- Lifts one corner of a survey quadcopter; turns anticlockwise seen from above.
- Hover: 5.2 N at about 4,350 rpm, for at most 0.08 N m. Peak: 12.5 N from 0.2 N m.
- Flight time matters most, so it should be as large as the room allows.
- The next rotor's axis is 354 mm away and carries a propeller of the same size; leave at least 20 between the tips.
- Datum: z 0 on the flat top of the motor, 43 across. An M6 x 1 shaft thread stands from z 2 to 11.
- Thread insert: brass hexagon, 8 across flats, 12 long, grooved round its middle, standing on z 0.
- Top of the hub no higher than z 30.
- Sun, dust, light rain; screwed on and off by hand for transport. 2,000 a year.

Large and slow costs the least power, so the diameter is 330 mm, which leaves 24 mm between tips. Two blades with 114 mm of pitch suit the hover speed. These are estimates for a thrust stand to confirm.

Glass-filled PA6 is moulded over the brass insert. The hexagon carries the torque, and plastic in the groove stops the insert pulling out.

The chord grows to 33 mm at radius 52 and narrows to 6.5 mm at the tip. Thickness falls from 4 mm at the root to 1.1 mm, which keeps mass inboard. The blade angle follows the pitch but is held at 27° near the hub.

The hub is 24.5 mm across and 24 mm high, enough to grip by hand. Solid, it would sink and shrink unevenly, so it is hollow from below. It has a 1.9 mm skin, a 13 mm boss round the insert and crossed ribs of 1.1 mm.

The model, in CadQuery:

```python
"""Anticlockwise propeller."""

import math
import cadquery as cq

HUB_D, HUB_H, HUB_TOP, HUB_WAIST, HUB_WALL, HUB_BOSS = 24.5, 18, 24, 11.5, 1.9, 13
HUB_TIP, HUB_BLEND = 7, 6
INSERT_AF, INSERT_H, THREAD_MINOR = 8, 12, 4.9
PROP_PITCH, ROOT_PITCH_ANGLE, CAMBER = 114, 27, 0.04
BLADE = [(9, 15, 4, HUB_WAIST), (22, 21, 3.3, 11), (36, 29, 2.8, 10.2), (52, 33, 2.5, 10.6), (72, 31.5, 2.2, 12), (96, 27, 1.9, 13.3),
         (120, 22, 1.6, 14.2), (142, 17, 1.4, 14.8), (157, 12, 1.2, 15.2), (165, 6.5, 1.1, 15.4)]


def tan(degrees):
    return math.tan(math.radians(degrees))


def pad(length, width, tip, root, draft):
    """A rib, pad or pocket along z: length x width at its tip, wider towards its root."""
    more = abs(root - tip) * tan(draft)
    return (
        cq.Workplane("XY", origin=(0, 0, tip))
        .rect(length, width)
        .workplane(offset=root - tip)
        .rect(length + 2 * more, width + 2 * more)
        .loft(ruled=True)
    )


def turned(points):
    """An outline (radius, z) turned about z."""
    return cq.Workplane("XZ").polyline(points).close().revolve(360, (0, 0, 0), (0, 1, 0))


def blade_point(station, along, off=0):
    """A point of a blade section: along the chord from the leading edge (0 to 1), off the camber line in mm."""
    r, chord, _, z = station
    angle = min(math.atan(PROP_PITCH / (2 * math.pi * r)), math.radians(ROOT_PITCH_ANGLE))
    u, v = (0.5 - along) * chord, 4 * CAMBER * chord * along * (1 - along) + off
    return cq.Vector(r, u * math.cos(angle) - v * math.sin(angle), z + u * math.sin(angle) + v * math.cos(angle))


def airfoil(station):
    half = station[2] / 2
    shape = [(1, 0.4 / half), (0.8, max(0.55, 0.45 / half)), (0.55, 0.88), (0.3, 1), (0.12, 0.85), (0.03, 0.55)]
    points = [*(blade_point(station, a, half * t) for a, t in shape), blade_point(station, 0), *(blade_point(station, a, -half * t) for a, t in reversed(shape))]
    outline = cq.Edge.makeSpline(points, parameters=[0, 2, 4.5, 7, 8.9, 10, 10.7, 11.4, 12.5, 14.4, 16.9, 19.4, 21.4])
    return cq.Wire.assembleEdges([outline, cq.Edge.makeLine(points[-1], points[0])])


def make_propeller_insert():
    groove = tube(2 * INSERT_AF, INSERT_AF - 0.4, 2).translate((0, 0, INSERT_H / 2 - 1))
    return cq.Workplane("XY").polygon(6, INSERT_AF / math.cos(math.pi / 6)).extrude(INSERT_H).cut(groove)


def make_anticlockwise_propeller():
    r, inner, boss, pin = HUB_D / 2, HUB_D / 2 - HUB_WALL, HUB_BOSS / 2, THREAD_MINOR / 2 - 0.05
    blade = cq.Workplane(obj=cq.Solid.makeLoft([airfoil(station) for station in BLADE]))

    rib = pad(HUB_D, 1.1, -1, HUB_TOP, draft=0.5)
    hollow = (
        turned([(boss, 0), (inner, 0), (inner - 0.3, HUB_H - 1.3), (boss + 0.3, HUB_H + 0.4)])
        .cut(rib)
        .cut(rib.rotate((0, 0, 0), (0, 0, 1), 90))
    )
    core_pin = turned([(0, INSERT_H), (pin, INSERT_H), (pin - 0.1, HUB_TOP - 2.6), (0, HUB_TOP - 2)])  # its core pin draws out through the insert's thread

    hub = (
        cq.Sketch()
        .polygon([(0, 0), (r - 0.25, 0), (r, HUB_WAIST), (r - 0.15, HUB_H), (r - 1.2, HUB_H + 1.4), (HUB_TIP / 2, HUB_TOP), (0, HUB_TOP), (0, 0)])
        .vertices(cq.selectors.NearestToPointSelector((HUB_TIP / 2, HUB_TOP, 0)))
        .fillet(HUB_BLEND)
    )
    return (
        cq.Workplane("XZ")
        .placeSketch(hub)
        .revolve(360, (0, 0, 0), (0, 1, 0))
        .union(blade)
        .union(blade.rotate((0, 0, 0), (0, 0, 1), 180))
        .cut(hollow)
        .cut(core_pin)
        .cut(make_propeller_insert())
    )


def tube(outer, inner, height):
    return cq.Workplane("XY").circle(outer / 2).circle(inner / 2).extrude(height)


result = make_anticlockwise_propeller()
```
